- Closes the rear of a robot joint's motor and carries what stands behind it.
- Datum: the motor case's rear face, in mm, plus to the rear.
- Motor case: outside 143, bore 127, four M3 threads on a 135 circle. The winding in it, 80 inside and 119 outside, ends at −4.
- Rear shaft bearing, 52 outside: from −6 to +1. It must float axially on a wave spring 1.5 high behind it. The shaft, 40, passes through.
- Disc brake: front face at +6, with a centring recess 52 wide and 2.3 deep; three M4 screws on a 92 circle reach 5 past that face. It holds 12 Nm.
- Circuit board posts: four M3 studs on a 108 circle.
- The motor's finished plug, 22 × 9, passes at radius 55. Clockwise from it, seen from the rear, the brake's screws start at 0°, the case's threads at 20° and the posts at 45°; each set is evenly spaced.
- Brake and bearing must be coaxial. 600 a year.

Coaxiality decides the process: the part is a disc turned in 6061. The case spigot and the bearing seat are cut in one chucking; the brake's spigot lies on the other side, so it is turned with the disc on a mandrel in the finished seat. From motor case to brake it is 6 mm thick, which puts the brake's face where it belongs.

Toward the motor, a spigot of 126.96 mm enters the case, and a Ø58 boss inside it holds the bearing. The seat is 52.02 mm, so the outer ring can slide, and 8.5 mm deep: 7 for the bearing and 1.5 for its spring. The floor is open to Ø47 for the shaft.

Toward the rear, a second spigot of 51.98 mm, 2 mm long, centres the brake. Its three M4 share 12 Nm / 0.046 m = 260 N across their axes, which friction carries: at a coefficient of 0.15 each must clamp with 580 N, little for 5 mm of aluminium thread.

A slot of 31 × 10 mm lets the motor's plug through with its wires attached. It leaves 2 mm to the nearest brake thread, the thinnest web in the plate.

The model, in FreeCAD:

```python
"""Large bearing plate. The brief's datum, the motor case's rear face, lies at z = -133 here, and the rear is toward -z."""

import math
import FreeCAD as App
import Part
from FreeCAD import Vector

CLEAR = {3: 3.4}
LEAD_IN = 0.5
GEAR_FIT, LINK_FIT = 0.02, 0.04         # play of the pilots that centre a gear, brake or encoder, and a link or bearing plate; each is gauged
FLOATING_FIT = 0.02


class Size:
    """One size of joint. Its z is the axis, 0 at the housing's nose and positive toward the output. All of it is inside"""
    collar = 8              # lengths along the axis, from the nose inward
    spline = 24
    race = 29
    brim = 4
    flange = 8
    web = 6
    case_d = 143
    stator_d = 127
    stack = 40
    winding = 8
    bearing_d = 52          # rotor bearings: outside
    plate = 6
    brake_d = 100
    brake_screw = (4, 25)   # thread, length
    lead_r = 55             # where the motor's three wires leave

    z_spline = -collar
    z_race = z_spline - spline
    z_brim = z_race - race
    z_flange = z_brim - brim
    z_web = z_flange - web
    z_stack = z_web - 2 - winding
    z_case = z_stack - stack - winding - 4
    z_bearing = z_case + 6              # front face of the rear bearing
    z_plate = z_case - plate
    brake_pcd = brake_d - brake_screw[0] - 4


BEARING_W = 7
SPRING_W = 1.5
PILOT = 2                                   # length of the pilots from bearing plate to brake, brake to reader and reader to tail cup


class Board:
    """A drive board and its plugs (length, width, height). All face the cap, and a bus plug passes the cable tube"""
    pcd = 108
    motor_plug = (10, 22, 9)


def corners(points):
    """Corners of the outline through the points. A third number bevels that corner."""
    path = []
    for i, p in enumerate(points):
        here = Vector(p[0], 0, p[1])
        if len(p) == 2:
            path.append(here)
            continue
        for q in (points[i - 1], points[(i + 1) % len(points)]):
            path.append(here + (Vector(q[0], 0, q[1]) - here).normalize() * p[2])
    return path


def turn(profile):
    """Revolves (diameter, z) corners about z."""
    path = corners([(d / 2, *rest) for d, *rest in profile])
    face = Part.Face(Part.makePolygon(path + path[:1]))
    return face.revolve(Vector(0, 0, 0), Vector(0, 0, 1), 360)


def bolt_circle(pcd, count, z, start=0):
    """Places of holes."""
    angles = [math.radians(start + 360 * k / count) for k in range(count)]
    return [Vector(pcd / 2 * math.cos(a), pcd / 2 * math.sin(a), z) for a in angles]


def drill(places, d, depth):
    """Cylinders that run up from the places, with 0.5 to spare at both ends."""
    return [Part.makeCylinder(d / 2, depth + 1, p - Vector(0, 0, 0.5)) for p in places]


def plate_holes(j, z):
    return bolt_circle((j.case_d + j.stator_d) / 2, 4, z, 20)


def brake_holes(j, z):
    return bolt_circle(j.brake_pcd, 3, z, 90)


def post_holes(j, z):
    return bolt_circle(Board.pcd, 4, z, 45)


def lead_slot():
    """Distance of its end centres, and width: the motor's plug passes it."""
    _, wide, high = Board.motor_plug
    return wide - 1, high + 1


def slot(length, width, y, z, height):
    """Slot along x, centred on x = 0."""
    x, r = length / 2, width / 2
    a, b = Vector(-x, y - r, z), Vector(x, y - r, z)
    c, d = Vector(x, y + r, z), Vector(-x, y + r, z)
    wire = Part.Wire([
        Part.LineSegment(a, b).toShape(),
        Part.Arc(b, Vector(x + r, y, z), c).toShape(),
        Part.LineSegment(c, d).toShape(),
        Part.Arc(d, Vector(-x - r, y, z), a).toShape(),
    ])
    return Part.Face(wire).extrude(Vector(0, 0, height))


def plate_profile(j):
    """Bearing plate: closes the case and carries the rear bearing, the board's standoffs and, on a spigot, the brake."""
    z_floor, pilot, seat = j.z_bearing - BEARING_W - SPRING_W, j.stator_d - LINK_FIT, j.bearing_d + FLOATING_FIT
    return [(seat, j.z_bearing, LEAD_IN), (j.bearing_d + 6, j.z_bearing, LEAD_IN), (j.bearing_d + 6, j.z_case + 2), (pilot, j.z_case + 2, LEAD_IN), (pilot, j.z_case),
            (j.case_d, j.z_case), (j.case_d, j.z_plate, LEAD_IN), (j.bearing_d - GEAR_FIT, j.z_plate), (j.bearing_d - GEAR_FIT, j.z_plate - PILOT, 0.3),
            (j.bearing_d - 5, j.z_plate - PILOT), (j.bearing_d - 5, z_floor), (seat, z_floor)]


j = Size

plate = turn(plate_profile(j))
holes = drill(plate_holes(j, j.z_plate), CLEAR[3], j.plate + 2)
holes += drill(brake_holes(j, j.z_plate), j.brake_screw[0], j.plate + 2)
holes += drill(post_holes(j, j.z_plate), 3, j.plate + 2)
holes.append(slot(*lead_slot(), j.lead_r, j.z_plate - 1, j.plate + 4))

result = plate.cut(holes)
Part.show(result)
```
